Inside a suction hopper, a fan's exhaust has to cross from front to rear above the load. Design the channel that leads it; 50 a year.

The end walls' inner faces are 1,699 apart. Flat plates close the channel from above, but for the fan's mouth near the front, 230 wide and 67 long; take their underside as datum. The air, 0.15 m³/s, leaves through three windows in the rear wall, 72 wide at 80 pitch about the middle, from 22 to 64 below datum.

Outside the rear wall stand two gussets whose outer faces are 125 each side of the middle; they lie on the wall from 27 to 126 below datum. They push and pull on the wall when the hopper tips, and the channel should take this up. It also ties the end walls together and carries a small hanging baffle.

The hopper below is at up to 2.4 kPa suction. Stay within 90 below datum, since the load needs the room. Damp dust.

Since plates already close the top, a U is enough: one sheet of 2 mm 5052 aluminium with two bends, which welds to the hopper.

It is 250 wide outside, so its sides stand directly in line with the gussets. Over the gussets' upper 43, from 27 to 70 below datum, their push passes through the wall into the edge of a sheet, and does not bend the wall between supports; below the channel the wall has no such backing. The full 1,699 length lets both ends be welded to the walls and tie them.

The depth is 70. The windows end 64 below the top plates and the inner floor is at 68, so nothing blocks them, and the load loses little room. The air moves at 0.15 / (0.246 × 0.068) = 9 m/s, slow enough for small losses.

Suction pulls the floor down. As a strip across 250 it sees 0.0024 × 250² / 8 = 19 N·mm per mm of length, or 28 MPa in 2 mm sheet. No ribs are needed.

CAD program (FreeCAD, mm):

```python
"""Duct. Runs from wall to wall, and so ties them. The datum, the top plates' underside, is z = 1422; y = 0 is midway between the walls"""

import FreeCAD as App
import Part
from FreeCAD import Vector

HOPPER_Y = (180, 1885)
HOPPER_T = 3
DUCT_W = 250
DUCT_T = 2
DUCT_Z = (1352, 1422)
BEND_R = 3  # inner bend radius


def trough(width, bottom, r):
    """A block as long and as high as the duct, with its two long bottom edges rounded."""
    block = Part.makeBox(width, DUCT_L, DUCT_Z[1] - bottom, Vector(-width / 2, -DUCT_L / 2, bottom))
    edges = [e for e in block.Edges if e.CenterOfMass.z < bottom + 1 and abs(e.CenterOfMass.x) > 1]
    return block.makeFillet(r, edges)


HOPPER_L = HOPPER_Y[1] - HOPPER_Y[0]
DUCT_L = HOPPER_L - 2 * HOPPER_T

outside = trough(DUCT_W, DUCT_Z[0], BEND_R + DUCT_T)
inside = trough(DUCT_W - 2 * DUCT_T, DUCT_Z[0] + DUCT_T, BEND_R)
duct = outside.cut(inside)

result = duct
Part.show(result)
```
